A robot's wrist housing tilts ±128° about a fixed neck. A reducer carries one side; this part is the hollow pivot on the other. Distances run outward along the tilt axis from the wrist's centre.

- Neck: flat face at 48 mm with a 64 mm bore 13 mm deep. An 84 × 1 mm O-ring lies in this face, in a groove from 83.5 to 86.5 mm across, and seals against the pivot's flat end. Five M6 threads, 12 mm deep, on a 76 mm circle at 55°, 115°, 180°, 245° and 305°.
- Housing: turns on a 90 × 115 × 13 mm ball bearing at 61 to 74 mm. A lip seal for a 90 mm shaft sits at 53 to 60 mm.
- Inside, a gear shaft runs in two 30 × 55 × 13 mm bearings at 37 to 63 mm. Its 37 mm hub passes outward, to gear teeth that start at 79 mm.
- Load: up to 8.5 kN across the axis at the housing's bearing.
- In grease; 800 a year.

One turned piece has to hold bearings inside and outside on the same axis, so I turn it from quenched and tempered 42CrMo4 and grind the seats and the seal's track.

A 64 mm spigot enters the neck and takes the 8.5 kN, so the screws only clamp. The bearing sits 19.5 mm from the neck's face, which tips the joint with 166 N·m, or under 2 kN on a screw.

Outside, one 90 mm cylinder serves seal and bearing, with a tapered start that spares the lip. A 96 mm flange at 74 mm stops the bearing's inner ring. Inside, a 55 mm bore takes both small bearings against a shoulder at 63 mm, and a 47 mm hole passes the gear's hub.

The part ends at 77 mm, 2 mm short of the gear teeth, so the screw heads are sunk 13 mm. Their pockets leave 1.5 mm under the large bearing's seat at five spots, the thinnest place in the part.

The part in CadQuery (millimetres):

```python
"""Trunnion."""

import math
import cadquery as cq

PLAY = 0.04  # off the shaft, for a spigot or a sliding seat
TIGHT = 0.012
CLEAR = {6: 6.6}
SPOTFACE = {6: 11}

BEARINGS = {6006: (30, 55, 13), 6818: (90, 115, 13)}
NECK_LEFT = 48
CHEEK_OUT = 76
CROSS_SEAT = 37
TRUNNION_SPIGOT = 64
TRUNNION_CIRCLE = 76
TRUNNION_BOLTS = [55, 115, 180, 245, 305]
CLIP_AT = CROSS_SEAT + 2 * BEARINGS[6006][2]

TRUNNION_END = CHEEK_OUT + 1

lead = 0.5
foot = CROSS_SEAT - 0.5
spigot = (TRUNNION_SPIGOT - PLAY) / 2
neck = (BEARINGS[6818][0] + TIGHT) / 2
flange = 96 / 2
seat = (BEARINGS[6006][1] - TIGHT) / 2
bore = 47 / 2

# A turned profile of (radius, height), with a lead-in at every outside corner
TRUNNION = [
    (seat + lead, foot),
    (spigot - lead, foot),
    (spigot, foot + lead),
    (spigot, NECK_LEFT),
    # A lip seal's lead-in takes the place of the chamfer where a diameter ends.
    (neck - 1.6, NECK_LEFT),
    (neck, NECK_LEFT + 4.4),
    (neck, CHEEK_OUT - 2),
    (flange - lead, CHEEK_OUT - 2),
    (flange, CHEEK_OUT - 2 + lead),
    (flange, TRUNNION_END - lead),
    (flange - lead, TRUNNION_END),
    (bore + lead, TRUNNION_END),
    (bore, TRUNNION_END - lead),
    (bore, CLIP_AT + lead),
    (bore + lead, CLIP_AT),
    (seat, CLIP_AT),
    (seat, foot + lead),
]
TRUNNION_HOLES = [
    (TRUNNION_CIRCLE / 2 * math.cos(math.radians(a)), TRUNNION_CIRCLE / 2 * math.sin(math.radians(a)))
    for a in TRUNNION_BOLTS
]

result = (
    cq.Workplane("XZ")
    .polyline(TRUNNION)
    .close()
    .revolve(360, (0, 0), (0, 1))
    .copyWorkplane(cq.Workplane("XY", origin=(0, 0, TRUNNION_END)))
    .pushPoints(TRUNNION_HOLES)
    .cboreHole(CLEAR[6], SPOTFACE[6], 13)
)
```
